When the carriage of a linear slide is out of its rail, nothing holds the row of 4 mm balls along each side, because their centres lie 0.25 mm outside the carriage's face; this part keeps them in, yet lets each ball be pressed past it when the row is filled. Measured outward from the ball centres, the rail leaves a slot 0.9 mm high that ends at 2.8 mm, and the carriage's plastic end caps, with outer faces 68 mm apart, have 0.9 mm grooves leading inward to pockets 1.6 mm deep, centred 1.7 mm inside the ball centres. A cover closes each cap's face, and two are used per slide, 2,000 a year.

A part that gives way to a ball and springs back is a job for wire: 0.6 mm stainless spring steel 301, bent to a long clip.

The straight run lies 2.35 mm outside the ball centres. That leaves 0.05 mm to the balls, so they can't drop out, and 0.15 mm to the bottom of the rail's slot, so the wire never rubs there. Above and below it also has 0.15 mm.

At each end the wire turns inward for 4 mm along the cap's groove and then back toward the carriage in a short hook. The hook reaches 1.4 mm below the cap's face, inside the 1.6 mm pocket, and snaps in without a screw. Over the ends the clip measures 68 mm, flush with the caps, so the covers shut it in. All bends have a 1 mm radius and lie in one plane.

The part in FreeCAD (millimetres):

```python
"""Retaining wire. A spring clip along the right-hand row of loaded balls.

x runs across the carriage and y along it, both from its middle; z is the height above the rail's base.
The ball centres lie at x = TRACK_X, z = TRACK_Z.
"""

import math

import FreeCAD as App
import Part
from FreeCAD import Vector


def mirrored(points):
    """The points, and then their mirror images, with the sign of the first coordinate changed (here y, so end for end)."""
    return [*points, *((-u, v) for u, v in reversed(points) if u)]


def fillet_polyline(points, radius):
    """A wire through the points, with its right-angled corners rounded."""
    edges = []
    start = points[0]
    for before, corner, after in zip(points, points[1:], points[2:]):
        u = (before - corner).normalize()
        v = (after - corner).normalize()
        arc_start = corner + u * radius
        arc_middle = corner + (u + v) * (radius * (1 - math.sqrt(0.5)))
        arc_end = corner + v * radius
        edges.append(Part.LineSegment(start, arc_start).toShape())
        edges.append(Part.Arc(arc_start, arc_middle, arc_end).toShape())
        start = arc_end
    edges.append(Part.LineSegment(start, points[-1]).toShape())
    return Part.Wire(edges)


GUIDE_BALL = 4
TRACK_X, TRACK_Z = 21.75, 19
WIRE_D, WIRE_R, WIRE_LEG, WIRE_GAP = 0.6, 1, 4, 0.05  # keeps the loaded balls in the block when it is off the rail
WIRE_X = TRACK_X + (GUIDE_BALL + WIRE_D) / 2 + WIRE_GAP
WIRE_HOOK = 1.1
BLOCK_L = 51
CAP_T = 8.5
BACK = Vector(0, -1, 0)
WIRE_HALF = BLOCK_L / 2 + CAP_T - WIRE_D / 2
WIRE_LINE = [Vector(x, y, TRACK_Z) for y, x in mirrored([(WIRE_HOOK - WIRE_HALF, WIRE_X - WIRE_LEG), (-WIRE_HALF, WIRE_X - WIRE_LEG), (-WIRE_HALF, WIRE_X)])]

line = fillet_polyline(WIRE_LINE, WIRE_R)
profile = Part.Wire([Part.makeCircle(WIRE_D / 2, WIRE_LINE[0], BACK)])
wire = line.makePipeShell([profile], True, False)

result = wire
Part.show(result)
```
